When the lock of a steel box is turned, this part slides out under a lip of the frame and holds the lid's near edge. Datum: lock axis; x away from the hinge, y towards the near edge.
- Driven by a 5 mm pivot on a crank: at (3.6, 13.5) locked, (-13.5, 3.6) open. The pivot leaves 3.4 mm of height.
- Guided by a fixed 5 mm pin at (3.6, 72.5), between washers that leave 3.6 mm.
- Lip: y 85.5 to 87.5, its lower edge 3.1 mm above the part's underside when locked. The side panel is at y 93.5.
- Overlap the lip's inner face by 5 mm or more locked; clear it by 1 mm or more open.
- On the way out it must draw the lid down 1.5 mm.
- Load: the lip presses down with 414 N.
- Needed: 4,000 a year.

The crank swings the pivot sideways as well as back, so the part works as a connecting rod: a round hole at the crank and a slot on the guide pin. Pivot and pin are 59 mm apart locked and 71 mm open, and the slot covers both with a little to spare.

The tip lies 78 mm from the pivot. Locked, it overlaps the lip by 6 mm and stays 2 mm off the panel; open, it clears the lip by 5 mm.

The 414 N acts 14 mm beyond the pin, where the slot leaves 12.7 mm of the 18 mm width. In 3 mm sheet that is 414 x 14 / 19 = 305 MPa, so I use S355; S235 would yield. Thicker sheet doesn't fit on the pivot with play.

A 25 degree bevel, 1.8 mm deep, is ground on the tip to catch the lip and pull the lid down. It ends just outside the lip, so the locked bar bears on its flat. The blank is laser cut, tumbled and zinc plated.

The model, in FreeCAD:

```python
"""Near bar. The origin is the centre of the crank hole, on the underside; x runs to the tip and z up.

crank() and guide() count from the middle of the lid instead, with y towards the far edge.
"""

from math import cos, radians, sin, tan
import FreeCAD as App
import Part
from FreeCAD import Vector

LOCK_X, LOCK_Y = 50.5, 9.5
LATCH_T = 3
CAM_TURN = 90
CRANK_R = 14
CRANK_ANGLE = 105
BAR_W, BAR_EYE, BAR_TIP, BAR_LEAD, GUIDE_Y, PIVOT_HOLE = 18, 12, 82, (1.8, 25), 63, 5.3


def polar(r, angle):
    return r * cos(radians(angle)), r * sin(radians(angle))


def crank(side, turn=0):
    """Where a bar's rivet stands on the lid; side is 1 for the far bar, -1 for the near one."""
    x, y = polar(side * CRANK_R, CRANK_ANGLE - turn)
    return Vector(LOCK_X + x, LOCK_Y + y, 0)


def guide(side):
    return Vector(crank(side).x, side * GUIDE_Y, 0)


def slotted_link(blank, eye, slot_from, slot_to):
    r = PIVOT_HOLE / 2
    outline = Part.Wire([
        Part.Arc(Vector(slot_from, r, 0), Vector(slot_from - r, 0, 0), Vector(slot_from, -r, 0)).toShape(),
        Part.LineSegment(Vector(slot_from, -r, 0), Vector(slot_to, -r, 0)).toShape(),
        Part.Arc(Vector(slot_to, -r, 0), Vector(slot_to + r, 0, 0), Vector(slot_to, r, 0)).toShape(),
        Part.LineSegment(Vector(slot_to, r, 0), Vector(slot_from, r, 0)).toShape(),
    ])
    slot = Part.Face(outline).extrude(Vector(0, 0, LATCH_T))
    return blank.cut(Part.makeCylinder(eye / 2, LATCH_T)).cut(slot)


def bar_length(side):
    return BAR_TIP - side * crank(side).y


def bar_blank(side):
    locked, drawn = [(guide(side) - crank(side, turn)).Length for turn in (0, CAM_TURN)]
    half = [(-BAR_EYE / 2, BAR_EYE / 2), (BAR_EYE / 2, BAR_EYE / 2), (locked - 5, BAR_W / 2), (bar_length(side), BAR_W / 2)]
    points = [Vector(x, -y, 0) for x, y in half] + [Vector(x, y, 0) for x, y in half[::-1]]
    blank = Part.Face(Part.makePolygon(points + points[:1])).extrude(Vector(0, 0, LATCH_T))

    # The upright edges at both ends
    ends = (-BAR_EYE / 2, bar_length(side))
    corners = [
        e for e in blank.Edges
        if abs(e.CenterOfMass.z - LATCH_T / 2) < 1e-4
        and min(abs(e.CenterOfMass.x - x) for x in ends) < 1e-4
    ]
    blank = blank.makeFillet(BAR_EYE / 2 - 1, corners)
    return slotted_link(blank, PIVOT_HOLE, locked - 1, drawn + 0.5)


side = -1

# A bevel leads the tip under the flange's lip
tip, (drop, angle) = bar_length(side), BAR_LEAD
profile = [
    Vector(tip, -BAR_W, LATCH_T - drop),
    Vector(tip, -BAR_W, LATCH_T),
    Vector(tip - drop / tan(radians(angle)), -BAR_W, LATCH_T),
]
bevel = Part.Face(Part.makePolygon(profile + profile[:1])).extrude(Vector(0, 2 * BAR_W, 0))

result = bar_blank(side).cut(bevel)
Part.show(result)
```
